If the controls fail, a camera crane's rotating housing must still stop before its cables are overtwisted. This part hangs under the housing's 15 mm floor plate, 146 mm from the rotation axis, and meets a fixed steel lug. The lug lies between 31 and 51 mm below the floor's underside. A bought polyurethane sleeve, 17.6 mm bore to grip an 18 mm pin, 26 mm outside and 20 mm long, must take the contact. The drive can push with 400 N m, which is 2.7 kN here. With the controls failed, nothing has slowed the housing by then: with its boom it has about 240 kg m² and turns at up to 60° a second, which is 130 J. The plate has a 13.5 mm hole for fixing from above. One per crane, 60 a year.

The push comes well below the floor, so the post is thick for as long as it can be. It is 40 mm across for 28 mm, which passes 3 mm above the lug. An 18 mm nose then carries the sleeve and ends 2 mm beyond it.

Sleeve and lug overlap for 17 mm, centred 11.5 mm below the step. There, 2.7 kN × 11.5 mm = 31 N m bends the nose to about 54 MPa, which C45 carries easily.

At the floor the lever is 39.5 mm and the moment 107 N m. The 40 mm foot needs about 5 kN of clamp against tipping and, at a friction of 0.15, 18 kN against sliding. One M12 screw gives both.

All this holds for the push alone; a housing at full speed breaks the post. Even if the sleeve gives 3 mm, 130 J means at least 43 kN, 16 times the push, and about 860 MPa in the nose, far beyond C45's yield. So a pair of slow-down switches is asked of the pan drive's designer, wired straight to the drive and not through the controller. A long flag keeps one of them tripped over the last 25° before the lug, from either side, and the drive then holds the housing to 5° a second. The drive's 400 N m slows it within 19°, and leaves 0.9 J for the sleeve. If the sleeve gives 1 mm, that and the drive's push together peak at about 7 kN, which means 145 MPa in the nose and 14 kN of clamp against tipping. The foot may then slip by the screw's play in its hole, 1.5 mm at most, until it bears on the screw. Until these switches are fitted, the post doesn't stop a housing at full speed, and the need isn't met.

The post's M12 thread is 18 mm deep. The drill stops about 5 mm short of the step, so the nose stays solid. The part is turned from bar in C45 and blackened.

The model, in FreeCAD:

```python
"""Stop post. Hangs under the housing's floor, which is z = 0; +z points down in the crane."""

import FreeCAD as App
import Part
from FreeCAD import Vector

STOP_POST = (40, 28)
STOP_SLEEVE = (18, 26, 20)
PITCH = {3: 0.5, 4: 0.7, 5: 0.8, 6: 1, 8: 1.25, 10: 1.5, 12: 1.75, 16: 2}
DOWN = Vector(0, 0, -1)


def holes(shape, points, out, d, depth):
    """Plain holes, and threads that run through; out points from the face into the air."""
    return shape.cut([Part.makeCylinder(d / 2, depth, Vector(*p), -out) for p in points])


def tapped(shape, points, out, m, depth):
    """Blind threads, drilled three pitches deeper."""
    shape = holes(shape, points, out, m, depth)
    return holes(shape, points, out, round(m - PITCH[m], 1), depth + 3 * PITCH[m])


def section(*points):
    """The half section of a turned piece from (diameter, z) corners; a third number chamfers that corner."""
    spots, outline = [Vector(p[0] / 2, 0, p[1]) for p in points], []
    for k, (p, spot) in enumerate(zip(points, spots)):
        beside = (spots[k - 1], spots[(k + 1) % len(spots)])
        outline += [spot + (other - spot).normalize() * p[2] for other in beside] if len(p) > 2 else [spot]
    return Part.Face(Part.makePolygon(outline + [outline[0]]))


(d, high), (nose, _, length) = STOP_POST, STOP_SLEEVE
profile = section((0, 0), (d, 0, 0.5), (d, high, 2), (nose, high), (nose, high + length + 2, 1), (0, high + length + 2))
p = profile.revolve(Vector(0, 0, 0), Vector(0, 0, 1), 360)
p = tapped(p, [(0, 0, 0)], DOWN, 12, 18)

result = p
Part.show(result)
```
